Each landing leg of the drone needs a fitting that joins its strut to the underside of the frame. Datum: the point where the strut's axis meets the plate's underside.

The strut is drawn aluminium tube, 20 mm outside with a 1 mm wall, and splays outward at 20° from vertical. It should end about 8 mm short of the datum, measured along its axis. The plate is 3 mm thick, with M4 clearance holes 7 mm inboard and outboard of the datum and 19 mm fore and aft.

A hard landing pushes up with 290 N and bends the strut by up to 20 N m in the plane of the splay. A bent strut must be replaceable without taking the fitting off. Wet outdoor use; 800 a year.

Drawn tube varies in size, so the fitting has to clamp. It is milled from 6061, which takes threads directly.

- **Top:** cut 20° off square to the bore, so it lies flat on the plate. Four M4 threads go in square to that face, 8.5 mm deep, in a flange 30 by 50 mm.
- **Bore:** 20.15 mm takes the tube at its largest. It starts 8 mm down and holds 30 mm of strut.
- **Clamp:** a 2 mm slit and an M4 screw close the lower end. The thick flange would keep the slit from closing, so a cross cut at the slit's end frees the jaws from it.
- **Strength:** the cross cut leaves just over half of the 26 mm boss. Its section modulus is about 610 mm³, so 20 N m gives 33 MPa.

Once the strut's tees and the skid are off, loosening one screw lets the strut slide out downward.

The model, in CadQuery:

```python
"""Leg socket. The origin is the datum; z runs up the strut's axis, 20° off vertical, and x outward."""

import math
import cadquery as cq

PITCH = {2.5: 0.45, 3: 0.5, 4: 0.7, 5: 0.8, 6: 1}  # ISO coarse threads
CLEAR = {2.5: 2.9, 3: 3.4, 4: 4.5}  # clearance holes
R_SMALL = 3.2
SAW_D = 50
SLIT_W = 2
SPOT_D = 8.5
SPLAY = 20
LEG_D = 20
SIN, COS = math.sin(math.radians(SPLAY)), math.cos(math.radians(SPLAY))
LEG_STOP = 8
LEG_FLANGE, LEG_BOSS_D, LEG_SOCKET_L = (30, 50, 17), 26, 38
LEG_SEAT = LEG_D + 0.15  # takes drawn tube at its largest; the clamp closes the rest
LEG_SCREWS = [(x, y) for x in (-7, 7) for y in (-19, 19)]
LEG_PINCH, LEG_PINCH_W, LEG_SLIT = (15, -31), 14, (26, -43)  # the pinch screw takes 1.2 N m
LEG_RELIEF = (1, -24)  # a cut across the slit's end frees the clamp's jaws from the flange: its floor and its height


def ribbed_round(d, width, reach, radius, z, height):
    """A round boss with a rib (width, reach along y, root radius)."""
    rib = cq.Workplane("XY", origin=(0, 0, z)).center(0, reach / 2).rect(width, reach).extrude(height)
    root = math.sqrt((d / 2) ** 2 - (width / 2) ** 2)
    return (
        cq.Workplane("XY", origin=(0, 0, z))
        .circle(d / 2)
        .extrude(height)
        .union(rib)
        .edges("|Z")
        .edges(cq.selectors.BoxSelector((-width, root - 1, z), (width, root + 1, z + height)))
        .fillet(radius)
    )


LEG_UP = cq.Vector(SIN, 0, COS)  # the vertical, as a leg sees it
top = cq.Workplane(cq.Plane(origin=(0, 0, 0), xDir=(COS, 0, -SIN), normal=LEG_UP))

part = (
    cq.Workplane("XY", origin=(0, 0, -LEG_FLANGE[2]))
    .rect(*LEG_FLANGE[:2])
    .extrude(LEG_FLANGE[2] + 8)
    .edges("|Z")
    .fillet(6)
)
part = part.union(
    ribbed_round(
        LEG_BOSS_D, LEG_PINCH_W, LEG_PINCH[0] + 5, R_SMALL, -LEG_SOCKET_L, LEG_SOCKET_L - LEG_FLANGE[2]
    )
)
part = part.cut(top.rect(100, 100).extrude(50))
part = part.cut(cq.Workplane("XY", origin=(0, 0, -LEG_STOP)).circle(LEG_SEAT / 2).extrude(-LEG_SOCKET_L))

# Blind threads, drilled three pitches deeper.
part = part.cut(top.pushPoints(LEG_SCREWS).circle(4 / 2).extrude(-8.5))
part = part.cut(top.pushPoints(LEG_SCREWS).circle((4 - PITCH[4]) / 2).extrude(-(8.5 + 3 * PITCH[4])))

part = part.cut(cq.Workplane("YZ").moveTo(*LEG_PINCH).circle(CLEAR[4] / 2).extrude(LEG_D))
part = part.cut(
    cq.Workplane("YZ").workplane(offset=LEG_PINCH_W / 2).moveTo(*LEG_PINCH).circle(SPOT_D / 2).extrude(LEG_D)
)
part = part.cut(cq.Workplane("YZ").moveTo(*LEG_PINCH).circle(4 / 2).extrude(-LEG_D))

part = part.cut(cq.Workplane("YZ").moveTo(*LEG_SLIT).circle(SAW_D / 2).extrude(SLIT_W / 2, both=True))
floor, level = LEG_RELIEF
part = part.cut(
    cq.Workplane("XY", origin=(0, floor, level)).box(
        2 * LEG_D, LEG_BOSS_D - floor, SLIT_W, centered=(True, False, True)
    )
)

result = part
```
